Six steel plates split the arc in each pole of a 5 kA breaker, and a cheek on either side holds them apart and insulated from one another; three poles need six cheeks, or 600,000 a year. The plates are 16 mm wide and 1.2 mm thick, at 4.2 mm pitch, the lowest 7 mm above the pocket's floor, and each has two tabs per side, 3.5 mm wide, centred 7 and 17 mm behind the pocket's front stop. The pocket is 18.4 mm wide at its ends and wider between, a vented back board stands 23.7 mm behind the front stop, and the cover's ribs come down to 34.1 mm above the floor. Arcs last a few milliseconds, in otherwise dry indoor air.

The cheeks must hold the plates at their spacing without joining them electrically, since a conducting cheek would let the arc's current bypass the gaps. Vulcanised fibre insulates, stands a few milliseconds of arc, and can be die cut with all its slots in one stroke.

The pocket leaves (18.4 - 16)/2 = 1.2 mm beside the plates, so the sheet is 1 mm thick. Twelve slots of 3.6 × 1.3 mm take the tabs with 0.1 mm of play. The tabs are spread on the outside, which ties plates and cheeks into one block that drops in whole. Between slots the web is 4.2 - 1.3 = 2.9 mm high, enough to stay whole when the sheet is cut and the tabs are spread.

The sheet is 23.7 mm long and 34 mm high, so it reaches from the front stop to the back board and ends 0.1 mm under the cover's ribs, which keep the chute down. The upper front corner is cut off at a slant.

The part in FreeCAD (millimetres):

```python
"""Chute cheek. Y runs back from 5 mm in front of the pocket's front stop, Z up from 9 mm below its floor."""

import FreeCAD as App
import Part
from FreeCAD import Vector

PLAY = 0.1
FIBRE = 1
LINE_Z = 9
CHUTE_L = 28.5
CHUTE_TOP = 43
CHEEK_Y = 5
PLATES, PLATE_Z, PLATE_PITCH, PLATE_T = 6, 16, 4.2, 1.2
TABS = (12, 22)
TAB_L = 3.5


def outline(corners, r):
    """A blank through corners (y, z) of radius r."""
    points = [Vector(0, y, z) for y, z in corners]
    blank = Part.Face(Part.makePolygon(points + points[:1])).extrude(Vector(FIBRE, 0, 0))
    return blank.makeFillet(r, [e for e in blank.Edges if e.BoundBox.XLength > FIBRE / 2])


cheek = outline([(CHEEK_Y, LINE_Z), (CHUTE_L + 0.2, LINE_Z), (CHUTE_L + 0.2, CHUTE_TOP), (CHEEK_Y + 3.5, CHUTE_TOP), (CHEEK_Y, CHUTE_TOP - 5)], 0.5)
slots = [
    Part.makeBox(FIBRE + 2, TAB_L + PLAY, PLATE_T + PLAY,
                 Vector(-1, y - (TAB_L + PLAY) / 2, PLATE_Z + k * PLATE_PITCH - PLAY / 2))
    for y in TABS for k in range(PLATES)
]
cheek = cheek.cut(slots)

result = cheek
Part.show(result)
```
